Two of these stack in the packing box of a silicone valve, 14 mm in bore, and guide a ground stem of 5.95 mm that slides 5 mm up to 100 times a minute. The pair must fill 17 mm of height. The lower face of each one backs the heel of a lip seal beneath it; the upper end houses the next seal, 6 x 10 x 3 mm, with its heel flush with the top and its lips free, facing down. Glue at 0.7 MPa arrives from below. It must not creep past the outside, and its thrust of 88 N has to reach the part above without loading a lip seal. The shop needs 3,000 a year.

PTFE slides on ground steel with little friction, so I turn the sleeve from it. Half the stack makes it 8.5 mm long.

The upper pocket is 10 mm across and 3.4 mm deep: 3 mm for the seal and 0.4 mm of room before its lips. The 6 mm bore below it is 5.1 mm long, guides the stem with 0.05 mm of play, and ends in the flat face that backs the seal underneath.

The thrust goes from rim to rim outside the pocket. About 52 mm² bears there, so 88 N gives 1.7 MPa, which PTFE carries. Outside, at 13.95 mm, a groove 2 mm wide and 1.175 mm deep takes a 1.5 mm O-ring, squeezed 20 % in the box, to 1.2 mm. It sits near the lower end, below the seal's pocket, where the wall is thick.

CAD program (build123d, mm):

```python
"""Guide sleeve. It guides the stem, backs the U-cup below it, and houses the next one."""

from math import radians, tan
from build123d import *

PLAY = 0.05                                  # running fits and pilots, off the shaft
EDGE, BREAK = 0.3, 0.2
LEAD = 0.5                                   # lead-in chamfers
TAN30 = tan(radians(30))
RING_GROOVE_W = 2
RING_GROOVE_H = 1.2
STEM_D, CUP_D, BOX_D = 6, 10, 14
STEM_SEAL_H, SEAL_ROOM = 3, 0.4              # the room lies before the lips
SLEEVE_L = 8.5
SLEEVE_RING_Z = 1.6
CUP_POCKET_H = STEM_SEAL_H + SEAL_ROOM
SLEEVE_RING_GROOVE = (BOX_D - 2 * RING_GROOVE_H, SLEEVE_RING_Z, RING_GROOVE_W)


def land(d, z0, z1, below=0.0, above=0.0, slope=1.0):
    """Outline points (diameter, z) of a turned step, chamfered at its lower and upper end; slope is radial over axial."""
    start = [(d - 2 * below * slope, z0), (d, z0 + below)] if below else [(d, z0)]
    return start + ([(d, z1 - above), (d - 2 * above * slope, z1)] if above else [(d, z1)])


def hollow(d, z0, z1, below=0.0, above=0.0, slope=1.0):
    """The same for a bore, whose chamfers open outward."""
    return land(d, z0, z1, below, above, -slope)


SLEEVE_OUTLINE = land(BOX_D - PLAY, 0, SLEEVE_L, EDGE, BREAK)
SLEEVE_BORE = [*hollow(STEM_D, 0, SLEEVE_L - CUP_POCKET_H, below=BREAK), *hollow(CUP_D, SLEEVE_L - CUP_POCKET_H, SLEEVE_L, above=LEAD, slope=TAN30)]


def section(points):
    """A closed sketch in the XZ plane through points (diameter, z)."""
    with BuildSketch(Plane.XZ) as sketch:
        with BuildLine():
            Polyline([(d / 2, z) for d, z in points], close=True)
        make_face()
    return sketch.sketch


def half(outline):
    """The sketch between an outline and the axis."""
    return section([(0, outline[0][1])] * (outline[0][0] > 0) + outline + [(0, outline[-1][1])] * (outline[-1][0] > 0))


def groove(sizes, open_to):
    """The sketch of a square groove, from its root to the diameter open_to."""
    root, z, width = sizes
    return section([(root, z), (open_to, z), (open_to, z + width), (root, z + width)])


with BuildPart() as sleeve:
    revolve(half(SLEEVE_OUTLINE))
    revolve(groove(SLEEVE_RING_GROOVE, BOX_D), mode=Mode.SUBTRACT)
    revolve(half(SLEEVE_BORE), mode=Mode.SUBTRACT)

result = sleeve.part
```
